A toy slot machine spins three of these side by side on one fixed 4 mm steel shaft, 150,000 a year. Each may take up 38 mm of shaft and must turn inside a 100 mm round hollow. It carries a printed card strip, 0.5 mm thick and 28 wide, with 16 symbols about 19 mm high, placed in a fixed relation to 16 rest positions.

In a plane 18 mm left of the strip's middle, three 3 to 4 mm thick levers work on it. A wedge reaching to 33.6 mm from the axis, pressed by 0.3 N, stops and centres it at each rest. A finger reaching to 34.4 mm flicks it with about 1 N. A feeler 2.2 mm wide must be blocked 33 mm from the axis at every second rest, and pass freely to 22 mm at the others.

Sixteen symbols of 19 mm make a girth of 304 mm, so the drum is 96 mm across. ABS is light, cheap and easy to glue card to. The mould parts at the middle of the rim, where the strip covers the seam, and a low rib across the rim marks where the strip starts.

One ring of teeth on the left, 40 mm in radius and 7.5 wide, serves all three levers. The teeth stand in eight pairs. Inside each pair a floor at 33 mm blocks the feeler; between pairs the ring is open, 6 mm wide at its root. The tips are only 0.5 mm wide, so the wedge seldom rests on one. The teeth are hollow to avoid sink marks.

A single 1.8 mm web joins rim and hub. The hub is 37.8 mm long and so spaces the reels by itself, with 0.2 of play. Its bore is a straight 4.25 mm only over 14 mm at the parting, and opens with draft towards both ends.

The model, in CadQuery:

```python
"""Reel. Its axis is z; the strip's middle lies at z = 0, and left is -z."""

import math
import cadquery as cq


def polar(r, angle, about=(0, 0)):
    return about[0] + r * math.cos(math.radians(angle)), about[1] + r * math.sin(math.radians(angle))


def tan(angle):
    return math.tan(math.radians(angle))


DRAFT = 1
FINE = 0.6
PLAY = 0.2
CARD = 0.5
PITCH = 38
REEL_R = 48
REEL_W = 28
STOPS = 16
STRIP_GAP = 1.4
STRIP_START = 180 / STOPS
RING_TIP = 40
RING_ROOT = 33
RING_W = 7.5
RING_PHASE = 4
TIP_ANGLE = 10.9
RUN_D = 4.25
LAND = 7


def bore_r(z):
    """The bore is straight near the parting at z = 0, and drafted from there to its ends."""
    return RUN_D / 2 + max(abs(z) - LAND, 0) * tan(DRAFT)


step, web, rim = 360 / STOPS, -REEL_W / 2, 1.5
floor = web + 1.8
top = web + REEL_W + PLAY
bottom = web + REEL_W + 2 * PLAY - PITCH
edge_r = REEL_R - REEL_W / 2 * tan(0.7)
inner_r = REEL_R - rim - 0.35

# rim, web, hub and bore
reel = (
    cq.Workplane("XZ")
    .polyline([
        (bore_r(bottom), bottom),
        (7.8 / 2, bottom),
        (7.8 / 2 + (web - bottom) * tan(FINE), web),
        (edge_r, web),
        (REEL_R, 0),
        (edge_r, -web),
        (inner_r + (-web - floor) * tan(FINE), -web),
        (inner_r, floor),
        (7.4 / 2 + (top - floor) * tan(FINE), floor),
        (7.4 / 2, top),
        (bore_r(top), top),
        (bore_r(LAND), LAND),
        (bore_r(-LAND), -LAND),
    ])
    .close()
    .revolve(360, (0, 0, 0), (0, 1, 0))
)

# the rib that the strip starts at
for way in -1, 1:
    rib = (
        cq.Workplane("XY")
        .transformed(rotate=(0, 0, STRIP_START))
        .center(REEL_R + (CARD - 1) / 2, 0)
        .rect(1 + CARD - 0.1, STRIP_GAP - 0.1)
        .extrude(way * (REEL_W / 2 - 1), taper=FINE)
    )
    reel = reel.union(rib)

# pairs of teeth with a floor between them; the open gaps from pair to pair let the feeler pass
half = [(RING_ROOT, 5.2), (RING_TIP, TIP_ANGLE), (RING_TIP, step - TIP_ANGLE), (RING_ROOT, step - 5.2), (RING_ROOT - 1.6, step - 5.5), (RING_ROOT - 1.6, 15), (RING_TIP - 4, step / 2), (RING_ROOT - 1.6, 7.5)]
pair = half + [(r, -a) for r, a in half[::-1]]
root = (
    cq.Workplane("XY", origin=(0, 0, web))
    .polyline([polar(r, a + RING_PHASE) for r, a in pair])
    .close()
    .val()
)
# the draft keeps the inner corners sharp
end = root.offset2D(-RING_W * tan(FINE), "intersection")[0].moved(cq.Location((0, 0, -RING_W)))
teeth = cq.Workplane(obj=cq.Solid.makeLoft([root, end], True))
for i in range(STOPS // 2):
    reel = reel.union(teeth.rotate((0, 0, 0), (0, 0, 1), 2 * step * i))

result = reel
```
